This part joins a robot's chassis to its cargo box, which is lowered on as one unit. Origin: robot's middle, at the chassis posts' tops; y forward.

- Below: 20 × 40 posts at (±175, ±65). Above: the same at (±214.5, ±65). Each has M5 end threads 10 mm fore and aft of its centre.
- Door pivots, M6 studs: (±115, 11). Door buffers, M4: (±28.2, 145.5), (±197.0, 114.7).
- Cargo floor spacers, M5: (0, 165), (±188, 15), (±165, -160).
- Connectors, 30 × 74, at (±135, -108), with M4 screws 43 fore and aft.
- Hanging tray motor, 36 mm, at (-12, 100), and an 8 mm sensor at (3, 70). Cable bush, 12 mm, at (3, -90).
- A cover's flange lies on top, with M4 screws 235 out and 115 either side of the middle, at left, right and rear. Its wall is 248 out, corner radius 95.

Door feet slide on top. One upper post may carry 600 N. 60 a year.

Every neighbour meets this part on a flat face, so it is one flat plate: 6 mm aluminium 6061, laser-cut, tapped in a jig and anodised, which also gives the door feet a hard surface.

The outline is 490 mm square with 92 mm corners, 3 mm inside the cover's wall. The thickness follows from the posts, whose centres are 39.5 mm apart. There 600 N bends the plate by 23.7 N·m. Across a post's 40 mm, less two 5.5 mm holes, the section has 29 × 6² / 6 = 174 mm³, so it sees 136 MPa. It also gives the M4 and M5 threads enough length.

Posts are screwed through 5.5 mm holes and pivots stand in 6.1 mm holes. The connectors pass through openings 1 mm larger than their bodies. One opening of 52 × 72 mm serves both the tray motor and the sensor beside it, with room for a rubber edge.

The model, in CadQuery:

```python
"""Sill."""

import math
import cadquery as cq

CLEAR = {3: 3.4, 4: 4.5, 5: 5.5, 6: 6.6}
SIDES = (1, -1)


def four(x, y):
    return [(x, y), (-x, y), (-x, -y), (x, -y)]


def pair(x, y):
    return [(x, y), (-x, y)]


def moved(spots, at=(0, 0), angle=0):
    c, s = math.cos(math.radians(angle)), math.sin(math.radians(angle))
    return [(at[0] + x * c - y * s, at[1] + x * s + y * c) for x, y in spots]


PROFILE = (20, 40)
POST_CORES = [(0, 10), (0, -10)]
LOWER_POSTS = four(175, 65)
LOWER_POST_SCREWS = [p for at in LOWER_POSTS for p in moved(POST_CORES, at)]
EAR = 12
DOCKS = pair(135, -108)
DOCK = (30, 74)
DOCK_EARS = [(0, s * (DOCK[1] + EAR) / 2) for s in SIDES]
DOCK_SCREWS = [p for at in DOCKS for p in moved(DOCK_EARS, at)]
SILL_T = 6
SILL_HALF = 245
SILL_CORNER = 92
SILL_WAY, SILL_WAY_AT, SILL_GROMMET = (52, 72, 14), (-10, 93), (8, 12, 7, 16)  # for the tray's motor and sensors; rubber rims keep drips out
LINER_T = 1.5
LINER_HALF = 203
UPPER_POSTS = four(LINER_HALF + LINER_T + PROFILE[0] / 2, 65)
UPPER_POST_SCREWS = [p for at in UPPER_POSTS for p in moved(POST_CORES, at)]
FLOOR_SPACERS = [(0, 165), *pair(188, 15), *pair(165, -160)]
BUFFER_D = 10
TRAY_MOTOR_AT = (-12, 100)
RACK_MODULE = 1
TRAY_TEETH = 20
RACK_X = TRAY_MOTOR_AT[0] + RACK_MODULE * TRAY_TEETH / 2  # its pitch line
TRAY_SENSORS = [(RACK_X + 5, -90), (RACK_X + 5, 70)]
PIVOT, DOOR_SWING, PIVOT_HOLE = (115, 11), 55, 6.1
UPRIGHT_X = (8, 48)
ARM_KNEES = (205, 180)
ARM_EDGES = [(UPRIGHT_X[0], ARM_KNEES[0]), (PIVOT[0] - 8, PIVOT[1] - 36), (PIVOT[0] + 32, PIVOT[1] - 10), (UPRIGHT_X[1], ARM_KNEES[1])]
RIB_AT = 115
RIB_PIN = 235
RIB_YAWS = (90, 180, 270)
WAIST_SCREWS = [p for a in RIB_YAWS for p in moved(pair(RIB_AT, RIB_PIN), angle=a)]


def beside_arm(start, end, share, angle, out):
    """A spot so far outside an edge of the right door's arm, at an angle of the door."""
    along = cq.Vector(end) - cq.Vector(start)
    at = cq.Vector(start) + along * share + cq.Vector(along.y, -along.x).normalized() * out - cq.Vector(PIVOT)
    return moved([(at.x, at.y)], PIVOT, -angle)[0]


DOOR_STOPS = pair(*beside_arm(*ARM_EDGES[:2], 0.25, 0, BUFFER_D / 2)) + pair(*beside_arm(*ARM_EDGES[2:], 0.75, DOOR_SWING, BUFFER_D / 2))


def rounded(width, depth, radius, at=(0, 0)):
    """A plate as thick as the sill, with rounded corners."""
    return cq.Workplane("XY").rect(width, depth).extrude(SILL_T).edges("|Z").fillet(radius).translate((*at, 0))


def drilled(body, *groups):
    """Through holes along z: pairs of a diameter and its places."""
    for d, spots in groups:
        body = body.cut(cq.Workplane("XY").pushPoints(spots).circle(d / 2).extrude(SILL_T))
    return body


SILL_TAPS = [(4, WAIST_SCREWS + DOOR_STOPS + DOCK_SCREWS), (5, FLOOR_SPACERS)]

sill = rounded(2 * SILL_HALF, 2 * SILL_HALF, SILL_CORNER)
sill = sill.cut(rounded(*SILL_WAY, SILL_WAY_AT))
for at in DOCKS:
    sill = sill.cut(rounded(DOCK[0] + 1, DOCK[1] + 1, 4, at))
sill = drilled(
    sill,
    (CLEAR[5], LOWER_POST_SCREWS + UPPER_POST_SCREWS),
    (PIVOT_HOLE, pair(*PIVOT)),
    (SILL_GROMMET[1], TRAY_SENSORS[:1]),
    *SILL_TAPS,
)

result = sill
```
